- A sprung support for both main wheels of a 26 kg UAV that lands on hard strips. No separate springs or dampers are planned.
- Datum: the centre of its seat, the flat underside of two hardwood blocks. Each is 80 mm long fore and aft and 22 mm wide, at 36 mm either side of the centre.
- The blocks take M6 screws 48 mm apart fore and aft.
- Wheels: tyres 115 x 30 mm on M8 axles. The hub with spacers is 38.1 mm wide and stands outboard of its support.
- The axles lie 200.5 mm below the seat, directly under its centre line.
- Track at least 600 mm; at most 800 mm over everything.
- Worst landing: 380 N upwards at each wheel.
- 60 a year.

With no other spring in the gear, the part itself must flex, so I want a long leaf of strong sheet. 7075-T6 aluminium, 6.35 mm thick, is cut flat by laser and then bent. The worst section is at the bolt holes, where 66.8 mm of the 80 mm width is left. The wheel is 304 mm further out, so the stress is 380 × 304 / 449 = 257 MPa, about half of yield.

The bending moment falls towards the wheel, and so does the width: 80, 58, 42 and 32 mm. A press brake makes straight runs, so each side has three bends of 14, 40 and 36 degrees, which together bring the end upright for the axle. Their inner radius is 40 mm, over six times the thickness, because this alloy cracks in tight bends. Handbooks give about eight times for a right angle, so these gentler bends need a trial.

The track comes to 679 mm. Four 6.6 mm holes take the screws, an 8.4 mm hole each axle. Paint protects it.

The part in CadQuery (millimetres):

```python
"""Gear bow. The origin lies on the ground, 258 below the centre of the seat; y runs from wheel to wheel and z up."""

import cadquery as cq

PLATE = 6.35
MAIN_TYRE = (115, 30)
BOW_TIP = 12
BOW_HOLE = 6.6
AXLE_HOLE = 8.4
BOW_TOP, BOW_BOLTS = 258, [(x, y) for x in (-24, 24) for y in (-36, 36)]
BOW = ((97, 80, 14, 40), (128, 58, 40, 40), (90, 42, 36, 40), (68, 32, 0, 0))  # from the middle: straight, width at its end, bend, inner radius
MAIN_Z = MAIN_TYRE[0] / 2


def bow_legs():
    """Where each straight of the bow starts on its inner face, with y along it and z out through the sheet."""
    place, places = cq.Location((0, 0, BOW_TOP - PLATE)), []
    for length, _, angle, radius in BOW:
        places.append(place)
        place = place * cq.Location((0, length, -radius), (1, 0, 0), -angle) * cq.Location((0, 0, radius))
    return places


AXLE_DOWN = bow_legs()[-1].toTuple()[0][2] - MAIN_Z

widths = [BOW[0][1], *(row[1] for row in BOW)]
part = cq.Workplane("XY")
for place, start, (length, end, angle, radius) in zip(bow_legs(), widths, BOW):
    sketch = cq.Sketch().polygon(
        [(-start / 2, 0), (start / 2, 0), (end / 2, length), (-end / 2, length), (-start / 2, 0)]
    )
    if not angle:
        sketch = sketch.vertices(">Y").fillet(BOW_TIP).reset()
        sketch = sketch.push([(0, AXLE_DOWN)]).circle(AXLE_HOLE / 2, mode="s").reset()
    part = part.union(cq.Workplane(cq.Plane(place)).placeSketch(sketch).extrude(PLATE))
    if angle:
        section = cq.Plane(place * cq.Location((0, length, 0), (1, 0, 0), 90))
        bend = (
            cq.Workplane(section)
            .center(0, PLATE / 2)
            .rect(end, PLATE)
            .revolve(angle, (0, -radius - PLATE / 2, 0), (-1, -radius - PLATE / 2, 0))
        )
        part = part.union(bend)

part = part.mirror("XZ", union=True)
bolts = (
    cq.Workplane("XY", origin=(0, 0, BOW_TOP))
    .pushPoints(BOW_BOLTS)
    .circle(BOW_HOLE / 2)
    .extrude(-10)
)

result = part.cut(bolts)
```
